A pair of steel links that tilts a demolition machine's tool swings about this pin. From its middle outward, the pin passes a boss with two bronze bushes, 45 mm in bore and 45 mm long, whose flanges end 89 mm from the middle. Then comes a link on each side, with a 38 mm bore, between 90 and 110 mm from the middle. The links must stay tight on the pin, square to it and 180 mm apart, while the boss turns freely. The peak load is 200 kN across the pin, shared by both links, with slow swinging in grit and regular greasing. It must come out on site with hand tools; 160 are needed a year.

Two bores of different size suggest a stepped pin. The middle is 44.85 mm in diameter and runs in the bushes with 0.15 mm of play. At 90 mm from the centre it steps down to 38.01 mm, and the shoulders set the links 180 mm apart.

Each end stops at 109.5 mm, 0.5 mm inside the link's outer face. A cap on an M16 bolt therefore pulls the link against the shoulder and not against the pin's end. Both ends are tapped 28 mm deep.

The ends need a closer fit than the middle. An M16 bolt of class 8.8 pulls with about 80 kN, so friction at shoulder and cap holds about 24 kN of the 100 kN on each link, and with 0.15 mm of play the link would shift when the load reverses. So the ends are ground to 38 k6, 38.002 to 38.018 mm. I ask the links' designer for bores of 38 H7, made through both links in one clamping, as the links share three such pins. That leaves 0.023 mm of play at most, by which the loosest pair can still shift, and a mallet still drives the links off. Ends that are never loose would need a press on site.

Each link takes 100 kN, 37.5 mm outside the middle of its bush. That bends the pin with 3.75 kN m, or about 420 MPa, so I choose quenched and tempered 42CrMo4. It is turned, hardened on the skin against grit and ground. Leads of 1 mm help it through the bushes and links.

The inner corner of each step needs relief. The link's 100 kN, 10 mm outside the shoulder, bends the end there with 1 kN m, or about 190 MPa, and a sharp corner in a hardened skin would multiply this and could start a crack. So each end has a groove beside the shoulder, 3 mm long and 1.2 mm deep, whose 1 mm radii stay below the ground surface. Bending puts about 235 MPa in it and the bolt's pull of 80 kN another 100 MPa, together about 335 MPa before the much milder notch is counted, and the grinding wheel can run out there. Each link still bears on 15.5 mm of the end, at about 170 MPa.

CAD program (FreeCAD, mm):

```python
"""Link pin. Its caps draw the links against its shoulders."""

import math
import FreeCAD as App
import Part
from FreeCAD import Vector

PITCH = {3: 0.5, 4: 0.7, 6: 1, 8: 1.25, 10: 1.5, 12: 1.75, 16: 2, 20: 2.5}
SMALL = 45
SPIGOT = 38
PIN_PLAY = 0.15
SPIGOT_GRIP = 0.01  # the ends are ground to 38 k6, and drawn at its middle
RELIEF_LENGTH, RELIEF_DEPTH, RELIEF_R = 3, 1.2, 1  # a groove beside each shoulder, where the grinding wheel runs out
END_PLAY = 1
LEAD_IN = 1
BUSH_FLANGE = 4
PIN_THREAD = 16
PIN_THREAD_DEPTH = 28
PIN_DRILL_DEPTH = 36
WIDE = 110
BOSS_HALF = 85
FORK_IN = BOSS_HALF + BUSH_FLANGE + END_PLAY


def half_section(points):
    """The face to revolve, from (radius, z) points."""
    return Part.Face(Part.makePolygon([Vector(r, 0, z) for r, z in points + points[:1]]))


def tapped_pin(outside):
    """A pin that is alike at both ends, from the (radius, z) points of one."""
    end, thread = outside[-1][1], PIN_THREAD / 2
    core = thread - PITCH[PIN_THREAD] / 2
    top = outside + [(thread, end), (thread, end - PIN_THREAD_DEPTH), (core, end - PIN_THREAD_DEPTH), (core, end - PIN_DRILL_DEPTH),
                     (0, end - PIN_DRILL_DEPTH - core * math.tan(math.radians(20)))]
    section = half_section(top + [(r, -z) for r, z in reversed(top)])
    return section.revolve(Vector(0, 0, 0), Vector(0, 0, 1), 360)


half = WIDE

radius, tip, end = (SMALL - PIN_PLAY) / 2, (SPIGOT + SPIGOT_GRIP) / 2, half - 0.5
root, groove_end = tip - RELIEF_DEPTH, FORK_IN + RELIEF_LENGTH

pin = tapped_pin([(radius, FORK_IN - LEAD_IN), (radius - LEAD_IN, FORK_IN), (root, FORK_IN), (root, groove_end), (tip, groove_end),
                  (tip, end - LEAD_IN), (tip - LEAD_IN, end)])
corners = [edge for edge in pin.Edges
           if isinstance(edge.Curve, Part.Circle) and abs(edge.Curve.Radius - root) < 0.01]  # both corners of each groove
pin = pin.makeFillet(RELIEF_R, corners)

result = pin
Part.show(result)
```
